The track of a welding robot is built as two halves that are joined on site. This part closes the joint end of one half, and an identical one on the other half meets it face to face. We need 300 a year.

Widths are from the track's centreline, heights from the floor.
- Two steel box beams end against it, each from 255 to 405 out and from 32 to 232 high.
- Beams and plate stand on a steel sleeper that lies across under the joint, from 20 to 32 high.
- Nothing may stand outside or above the beams.
- Carriage parts pass through the joint up to 180 out, from 120 high upward.
- A cable channel passes up to 91 out, from 82 upward; loose lines lie lower, up to 155 out and down to 54.
- Each beam passes on 7.6 kN of shear and 1.1 kN·m that opens the joint at the top.
- The halves must come back into line after transport.
- The joint is made with hand tools from between the beams.

The plate has to join two beams and leave the space between them open, so it is a U. I laser-cut it from 20 mm S235 plate and weld it to the beams' ends. The notch starts 196 out and its floor is 50 high, which leaves 16 mm beside the carriage parts and 4 mm under the lines. The 18 mm strip below the notch ties the two legs together.

The M12 screws sit 226 out, on the free strip inside the beams, where both head and nut can be reached. There are three a side, at 72, 132 and 192 high. Opening about the lower edge, the top screw takes 1,100 / 0.16 = 6.9 kN. With 29 mm from screw to beam wall, a 60 mm strip of plate sees about 50 MPa.

Screw holes have clearance, so they can't restore the line. One 12 mm dowel hole a side, at 162 high, does that. It is reamed after welding, since welding would move it.

CAD program (FreeCAD, mm):

```python
"""Splice plate, drawn lying flat: X runs across the track from its centreline, Y is the height above the floor, and the face that meets the other half lies on z = 0."""

import FreeCAD as App
import Part
from FreeCAD import Vector

BOTH = (-1, 1)
CLEAR = {12: 13.5}

SLEEPER_Z = 20
SLEEPER_T = 12
BED_Z = SLEEPER_Z + SLEEPER_T
BEAM_H = 200
BEAM_OUT = 405
END_T = 20
BEAM_TOP = BED_Z + BEAM_H
SPLICE_SCREWS = [(s * 226, z) for s in BOTH for z in (72, 132, 192)]
SPLICE_PINS = [(s * 226, 162) for s in BOTH]  # reamed through both halves while the seats for the track's rails lie in line
SPLICE_HOLES = [Part.makeCylinder(12 / 2, END_T, Vector(u, v, 0)) for u, v in SPLICE_PINS]
SPLICE_HOLES += [Part.makeCylinder(CLEAR[12] / 2, END_T, Vector(u, v, 0)) for u, v in SPLICE_SCREWS]

# corners (u, v, radius)
edge = [(-BEAM_OUT, BED_Z, 3), (BEAM_OUT, BED_Z, 3), (BEAM_OUT, BEAM_TOP, 3), (196, BEAM_TOP, 30), (196, BED_Z + 18, 30), (-196, BED_Z + 18, 30), (-196, BEAM_TOP, 30), (-BEAM_OUT, BEAM_TOP, 3)]

points = [Vector(u, v, 0) for u, v, r in edge]
plate = Part.Face(Part.makePolygon(points + points[:1])).extrude(Vector(0, 0, END_T))
for radius in (3, 30):
    middles = [Vector(u, v, END_T / 2) for u, v, r in edge if r == radius]
    corners = [e for e in plate.Edges if any(e.CenterOfMass.distanceToPoint(m) < 0.01 for m in middles)]
    plate = plate.makeFillet(radius, corners)

result = plate.cut(SPLICE_HOLES)
Part.show(result)
```
